Customers bolt their tools to this piece, the last one of a robot arm. Its front is ISO 9409-1-31.5-4-M5: pilot 40 h8, recess 20 H7 and 6 deep, four M5 threads on a 31.5 circle at 45° and every 90° from there, and a 5 mm locating pin on the same circle at 0°.

The front face is datum. At 12 behind it lies the output face of a gear, 41.96 across. It has six M3 threads, also on a 31.5 circle, in pairs 15° either side of 90°, 180° and 270°. The gear's fixed housing begins 16 behind the datum and is 56 across; don't touch it. The gear gives up to 23 N m, and tools of up to 7 kg hang here. Tools are changed often, in oily air. A mark for the zero position has to be visible from the side, at 270°, where it lines up with a 4 mm notch in the wrist behind the gear. 1,500 a year.

Two bolt patterns share one circle, and the fits must survive many tool changes. I turn the piece from 303 stainless. It needs no coating that would alter the fits or wear off, and it machines well.

The front has the 39.98 pilot, 7 long, and the 20 recess. Behind the pilot the body grows to 48, which leaves room for a skirt that slips 2 mm over the gear's output and centres the piece on it. The skirt ends at 14, so 2 mm remain to the fixed housing.

The six M3 heads are sunk 5 deep, below the tool's face, with 7 mm under them. At 23 N m each screw carries 23 / 0.01575 / 6 = 243 N. Their uneven pairs let the flange fit in one position only, and leave 0° free for the pin, which is pressed into a reamed hole 6 deep. The M5 threads go right through, 12 long. A 4 mm notch in the 48 rim marks zero.

The model, in CadQuery:

```python
"""Tool flange."""

import math
import cadquery as cq

FLANGE = 82
BEARING_PRESS = 0.01
CLEARANCE = 3.4
COUNTERBORE = 6
DRILL_POINT = 140  # angle of the mill's drills
MARK_WIDTH, MARK_DEPTH = 4, 3
EDGE = 0.4
OUTPUT, GRIP = 42, 7  # the reducer's output and what its M3 screws clamp

ISO_CIRCLE, ISO_PILOT, ISO_RECESS, ISO_PIN = 31.5, 40, 20, 5  # tool flange ISO 9409-1-31.5-4-M5
J6_FACE = 70
FLANGE_BACK = J6_FACE - FLANGE


def polar(radius, angle):
    return radius * math.cos(math.radians(angle)), radius * math.sin(math.radians(angle))


J6_OUTPUT_SCREWS = [polar(ISO_CIRCLE / 2, a + b) for a in (90, 180, 270) for b in (-15, 15)]

pilot, rim, recess, bore, output = (ISO_PILOT - 0.02) / 2, 24, ISO_RECESS / 2, 7, OUTPUT / 2
end = FLANGE_BACK - 2

# Outer corners are chamfered.
outside = [
    (pilot - EDGE, 0), (pilot, -EDGE), (pilot, -7),
    (rim - EDGE, -7), (rim, -7 - EDGE), (rim, end + EDGE), (rim - EDGE, end),
]
inside = [
    (recess + EDGE, 0), (recess, -EDGE), (recess, -6),
    (bore + EDGE, -6), (bore, -6 - EDGE), (bore, FLANGE_BACK + EDGE), (bore + EDGE, FLANGE_BACK),
    (output, FLANGE_BACK), (output, end + EDGE), (output + EDGE, end),
]
flange = (
    cq.Workplane("XZ")
    .polyline(outside + inside[::-1])
    .close()
    .revolve(360, (0, 0, 0), (0, 1, 0))
)

# output screws and tool threads
flange = (
    flange.copyWorkplane(cq.Workplane("XY"))
    .pushPoints(J6_OUTPUT_SCREWS)
    .cboreHole(CLEARANCE, COUNTERBORE, -FLANGE_BACK - GRIP)
    .copyWorkplane(cq.Workplane("XY"))
    .polarArray(ISO_CIRCLE / 2, 45, 360, 4)
    .hole(5)
)

# pin hole, drilled 1 deeper than it is reamed
reamed, drilled = (ISO_PIN - BEARING_PRESS) / 2, 4.8 / 2
point = drilled / math.tan(math.radians(DRILL_POINT / 2))
pin_hole = (
    cq.Workplane("XZ", origin=(ISO_CIRCLE / 2, 0, 0))
    .polyline([(0, 0), (reamed, 0), (reamed, -6), (drilled, -6), (drilled, -7), (0, -7 - point)])
    .close()
    .revolve(360, (0, 0, 0), (0, 1, 0))
)

# J6 zero mark
zero_mark = (
    cq.Workplane("XY", origin=(0, -24, -7 - MARK_DEPTH))
    .slot2D(2 + MARK_WIDTH, MARK_WIDTH, 90)
    .extrude(MARK_DEPTH + 1)
)

result = flange.cut(pin_hole).cut(zero_mark)
```
